An operator's screen hangs on an arm with three pivots, which turn through 75°, 60° and 20° and must stay where a hand leaves them; the screen's 2 kg act about 100 mm in front of the tilt pivot. In each pivot an aluminium eye turns on a Ø14 spigot between two of these parts, one against the spigot's shoulder and one under a disc spring of 28 mm outside diameter that presses with 1 kN. Two 4 mm slotted spring pins, 21 mm apart across the axis, stand 4 mm out of the shoulder and through the first part into arcs in the eye, where they limit the turn; the narrowest eye has faces 25 mm wide, and 120 are needed a year.

The tilt pivot has to hold 2 × 9.81 × 0.1 = 2 N m, and still move by hand. Greased phosphor bronze slides on aluminium without seizing, and it can be laser-cut from 1 mm sheet.

With a friction coefficient of 0.16, the lower washer works at a mean radius of about 11 mm and the upper one under the spring's rim at about 14 mm. Together they give 1000 × 0.16 × (0.011 + 0.014) = 4 N m, twice what is needed; this is still to be tested.

At Ø30 the washer carries the whole rim of the 28 mm spring. The Ø14.3 bore runs free on the spigot.

Two Ø4.9 holes on 21 mm go over the stop pins. A 4 mm slotted spring pin is 4.4 to 4.6 mm across when free, and it opens again where it stands out of its bore, so Ø4.3 holes, enough for a solid pin, could be up to 0.3 mm too small. Ø4.9 clears the widest pin by 0.3 mm, and leaves 0.9 mm of bronze between each hole and the bore. The pins need room in the eye too, where arcs 4.2 mm wide would jam on them: the eye's designer is asked to make the arcs 4.8 mm wide. The holes also keep the lower washer from turning, so it slides only on the eye. At 1 mm thick it leaves 3 mm of each pin in the arcs. The upper washer doesn't need the holes, but one pattern for all six places can't be mixed up.

The model, in OpenSCAD:

```openscad
// Friction washer.

$fn = 96;

PIVOT_D = 14;
FRICTION_T = 1;
STOP_PIN_FREE = 4.6;  // a 4 mm slotted spring pin at its widest, out of its bore
STOP_PIN_R = 10.5;
FRICTION_D = 30;

eps = 0.01;

module bore(d, z0, z1) {
    translate([0, 0, z0 - eps])
        cylinder(d = d, h = z1 - z0 + 2 * eps);
}

difference() {
    cylinder(d = FRICTION_D, h = FRICTION_T);
    bore(PIVOT_D + 0.3, 0, FRICTION_T);
    for (x = [-STOP_PIN_R, STOP_PIN_R])
        translate([x, 0, 0])
            bore(STOP_PIN_FREE + 0.3, 0, FRICTION_T);
}
```
